This cover closes the rear of an underwater electronics housing, passes every lead, and sheds the heat. Sizes are from the housing's axis.

- Housing flange: 265 mm outside, 205 mm bore, ten M6 bolts on a 235 mm circle, the first on the horizontal.
- Water at 12 m: 0.118 MPa from outside.
- Connectors, each with its own O-ring and 6 mm of thread (7 mm on the M20): eight M14 x 1.5, fourteen M12 x 1.5 and one M20 x 1.5. The plugs are up to 20 mm across and are turned by hand. Their places are free.
- Inside, a carrier is held by M4 screws at (±86, 42) and (±67, -68).
- A heat block, 76 mm wide, bears on the inner face from 63 to 81 mm below the axis, with M4 screws at (±26, -72). It brings about 90 W.
- These six M4 screws go in from outside through plain holes, each with an O-ring under its head to keep the water out.
- Two are needed a year.

Ninety watts must pass through this cover, so it is aluminium, and 6 mm thick to match the connectors' threads. A plain disc over the 205 mm bore sees 1.25 x 0.118 x (102.5/6)^2 = 43 MPa. The ports stand about 28 mm apart in staggered rows, so at least half of the metal remains between them. That doubles the stress to about 86 MPa, well under the yield of 6061-T6, some 240 MPa. The same pitch leaves 8 mm between the largest plugs for fingers.

The inner face has an O-ring groove from 208 to 216 mm across and 2.3 mm deep. It lies over the flange, outside the bore, so the thinned section is backed. A 3 mm cord is squeezed by 23%, and the water presses it against the inner wall.

Disc, groove and holes are milled from plate, the ports are tapped, and the whole is anodised black.

The part in FreeCAD (millimetres):

```python
"""Rear cap. The origin lies on the housing's axis, in the outer face; y points up and z into the housing."""

import math
import FreeCAD as App
import Part
from FreeCAD import Vector

M4 = 4.5
M6 = 6.6
FLANGE_D = 265
BOLT_R, BOLTS = 117.5, 10
CAP_T = 6
SEAL_DEEP = 2.3
SEAL_W = 4
SEAL_D = 208
CODINGS = {  # the threads in the cap and in the sleeve, the pins' number and diameter, their circle's radius: a plug goes into no socket of another kind
    "thruster": (14, 16, 3, 3, 4), "lamp": (12, 12, 2, 1.5, 2.5), "valve": (12, 12, 3, 1, 3), "canister": (12, 12, 4, 1, 3), "camera": (12, 12, 5, 1, 3)}
CAP_SOCKETS = {  # x and y from the housing's axis
    **{(use, side): (side * x, z) for side in (1, -1) for use, x, z in [
        ("upper front", 28, 58), ("front camera", 42, 34), ("rear camera", 56, 58), ("upper rear", 70, 34),
        ("lower front", 14, -34), ("lower rear", 42, -34), ("front lamp", 70, -34), ("rear lamp", 56, -10)]},
    "canister": (-14, 34), "narrow valve": (0, -10), "rear valve": (28, -10), "wide valve": (-28, -10)}
TETHER_PORT = (0, 84)
VENT = (84, -10)
DEPTH_PORT = (-84, -10)
CARRIER_RODS = [(side * x, z) for side in (1, -1) for x, z in [(86, 42), (67, -68)]]
CARRIER_FLAT = -81
BRIDGE_H = 18
BRIDGE_SCREW_X = 26
SIDES = (1, -1)


def polar(radius, count, start=0):
    return [(radius * math.cos(a := math.radians(start + 360 * k / count)), radius * math.sin(a)) for k in range(count)]


def holes(points, d):
    """Round holes through the cap."""
    return [Part.makeCylinder(d / 2, CAP_T + 2, Vector(x, y, -1)) for x, y in points]


REAR_BOLTS = polar(BOLT_R, BOLTS)
BRIDGE_SCREWS = [(side * BRIDGE_SCREW_X, CARRIER_FLAT + BRIDGE_H / 2) for side in SIDES]


def seal_groove():
    """The water presses the O-ring against its inner wall."""
    base = Vector(0, 0, CAP_T - SEAL_DEEP)
    outer = Part.makeCylinder(SEAL_D / 2 + SEAL_W, SEAL_DEEP + 1, base)
    return outer.cut(Part.makeCylinder(SEAL_D / 2, SEAL_DEEP + 1, base))


def sockets(kind):
    """Where the leads of that kind pass the rear cap."""
    words = {use: (use if isinstance(use, str) else use[0]).split()[-1] for use in CAP_SOCKETS}
    return [at for use, at in CAP_SOCKETS.items() if (words[use] if words[use] in CODINGS else "thruster") == kind]


cutters = holes(REAR_BOLTS, M6)
cutters += holes(CARRIER_RODS + BRIDGE_SCREWS, M4)
for kind, (port_thread, *_) in CODINGS.items():
    cutters += holes(sockets(kind), port_thread)  # M14 and M12 x 1.5
cutters += holes([VENT, DEPTH_PORT], 12)  # M12 x 1.5
cutters += holes([TETHER_PORT], 20)  # M20 x 1.5

cap = Part.makeCylinder(FLANGE_D / 2, CAP_T)
cap = cap.cut(cutters)
cap = cap.cut(seal_groove())

result = cap
Part.show(result)
```
